A roller in a robot wheel turns on a fixed pin held by two lugs of 1 mm sheet, which stand 31.1 mm apart and have 2.6 mm holes. The roller's brass tube is 30.6 mm long with a 2.6 mm bore and must spin freely, however hard someone tightens the pin. Outside each lug there is a space 5 mm across for the first 1.8 mm, then 2.5 mm across up to 3.5 mm out; beyond that it would come too near the floor. Up to 22 N presses on the middle of the roller. Pupils replace worn rollers with hand tools, and the cars take 64,000 pins a year.

If tightening drew the lugs together, it would pinch the roller. So this is a shoulder pin: its 2.5 mm shank is 33.1 mm long, exactly the lugs' spacing plus both thicknesses, and an M2 nut stops on the shoulder.

As a beam over 31.1 mm, the pin sees 22 x 31.1/4 / 1.53 mm³ = 112 MPa, which headed low-carbon steel carries easily. At 64,000 a year cold heading with a rolled thread wastes almost nothing, and nickel plating keeps the running surface from rusting.

The threaded end is 3 mm long. It begins with a 0.5 mm neck, 1.4 mm across, so that the nut can reach the shoulder. A 1.6 mm nut leaves 1.4 mm standing out, inside the space allowed.

The head is 4 mm across and 1.7 mm high, with a 1.5 mm hexagon socket to hold it while the nut is turned. The tip is chamfered and leads through lug, tube and lug.

CAD program (CadQuery, mm):

```python
"""Roller pin. The head bears on z = 0."""

import math

import cadquery as cq

ROLLER_L = 30
TUBE_PROUD = 0.3  # its ends stand out of the tyre and take the thrust
TUBE_L = ROLLER_L + 2 * TUBE_PROUD
END_PLAY = 0.5
LUG_SPAN = TUBE_L + END_PLAY  # between a roller's two lugs
PIN_D, PIN_THREAD_D, PIN_THREAD = 2.5, 2, 3  # a shoulder pin with an M2 end
PIN_NECK_D, PIN_NECK_L = 1.4, 0.5  # a short relief (DIN 76 B) lets the nut reach the shoulder
PIN_HEAD_D, PIN_HEAD_H, PIN_KEY, PIN_KEY_DEPTH = 4, 1.7, 1.5, 1.1
PLATE_T = 1
PIN_SHANK = LUG_SPAN + 2 * PLATE_T  # through both lugs: the nut is tightened on its end, and can't pinch the roller
LEAD_IN = 0.3

pin = (
    cq.Workplane("XY")
    .circle(PIN_HEAD_D / 2)
    .extrude(PIN_HEAD_H)
    .faces(">Z")
    .edges()
    .fillet(LEAD_IN)
    .faces("<Z")
    .workplane()
    .circle(PIN_D / 2)
    .extrude(PIN_SHANK)
    .faces("<Z")
    .workplane()
    .circle(PIN_NECK_D / 2)
    .extrude(PIN_NECK_L)
    .faces("<Z")
    .workplane()
    .circle(PIN_THREAD_D / 2)
    .extrude(PIN_THREAD - PIN_NECK_L)
    .faces("<Z")
    .edges()
    .chamfer(LEAD_IN)
)
key = (
    cq.Workplane("XY", origin=(0, 0, PIN_HEAD_H))
    .polygon(6, PIN_KEY / math.cos(math.pi / 6))
    .extrude(-PIN_KEY_DEPTH)
)

result = pin.cut(key)
```
